The drone carries a flashing light at its tail, facing straight back. Please design the block that holds it between the two frame plates, which are 17 mm apart there. It carries nothing but the 5 g light, and should not prop the plates.

Datum: the block's outer face, on the centre line, at the lower plate's upper side. Two 2.9 mm self-tapping screws come up through that plate at x = ±12, 6.2 mm in from the face, and reach 8 mm into the block. The light has a flat 24 mm base, centred 11 mm up. Two M2 screws from behind hold it, 6 mm to each side of its centre, and they need 3 mm of thread in the light. Their length is 6 mm. Its lead leaves through the middle in a 3.8 mm boot, 5 mm long. Expect vibration and wet weather. 100 a year.

With hardly any load, a small run and holes in two directions, this is a piece to print in nylon powder. PA12 also takes self-tapping screws well.

Seen from above it is a U, 31 mm wide and 11 mm deep. The web behind the light is 3 mm thick, so that 6 mm screws leave 3 mm for the light's threads. The notch behind it is 17 mm wide and open at the back: both screw heads, the driver and the lead's boot have room there.

The two legs are 7 mm wide, with a 2.3 mm pilot hole down the middle of each for the screws from below. The holes run right through, so loose powder comes out easily.

At 16.7 mm the block is 0.3 mm lower than the gap, and the plates never rest on it. The web has a 4 mm hole for the boot and two of 2.4 mm for the screws.

The part in build123d (millimetres):

```python
"""Lamp holder. Stands between the plates at the tail; the origin is under its outer face."""

from build123d import *

CLEAR_M2 = 2.4
SIDES = (1, -1)
PLATE_T = 1.5
FRAME_GAP = 17
Z_BELLY = 250
Z_DECK = Z_BELLY + PLATE_T
Z_ARM = Z_DECK + FRAME_GAP / 2


def both(*points):
    """Each point, then its twin on the other side."""
    return [(side * p[0], *p[1:]) for p in points for side in SIDES]


TAIL_Y = 136
STROBE_SCREW_X = 6
STROBE_LEAD = 4
Z_REAR_LIGHT = Z_ARM + 2.5
HOLDER_L, HOLDER_WEB, HOLDER_NOTCH, HOLDER_PILOT = 11, 3, 17, 2.3
HOLDER_W, HOLDER_SCREWS = 31, both((12, 130))


def discs(points, d):
    with BuildSketch() as shape:
        with Locations(*points):
            Circle(d / 2)
    return shape.sketch


def windows(rows, radius):
    with BuildSketch() as shape:
        for x, y, width, length in rows:
            with Locations((x, y)):
                RectangleRounded(width, length, radius)
    return shape.sketch


def strobe_holes():
    with BuildSketch() as shape:
        Circle(STROBE_LEAD / 2)
        add(discs(both((STROBE_SCREW_X, 0)), CLEAR_M2))
    return shape.sketch


with BuildPart() as holder:
    with BuildSketch():
        add(windows([(0, -HOLDER_L / 2, HOLDER_W, HOLDER_L)], 2))
        add(windows([(0, -HOLDER_WEB - HOLDER_L / 2, HOLDER_NOTCH, HOLDER_L)], 0.5), mode=Mode.SUBTRACT)
        add(discs([(x, y - TAIL_Y - 0.2) for x, y in HOLDER_SCREWS], HOLDER_PILOT), mode=Mode.SUBTRACT)
    extrude(amount=FRAME_GAP - 0.3)
    with BuildSketch(Plane.XZ):
        with Locations((0, Z_REAR_LIGHT - Z_DECK)):
            add(strobe_holes())
    extrude(amount=HOLDER_WEB, mode=Mode.SUBTRACT)

result = holder.part
```
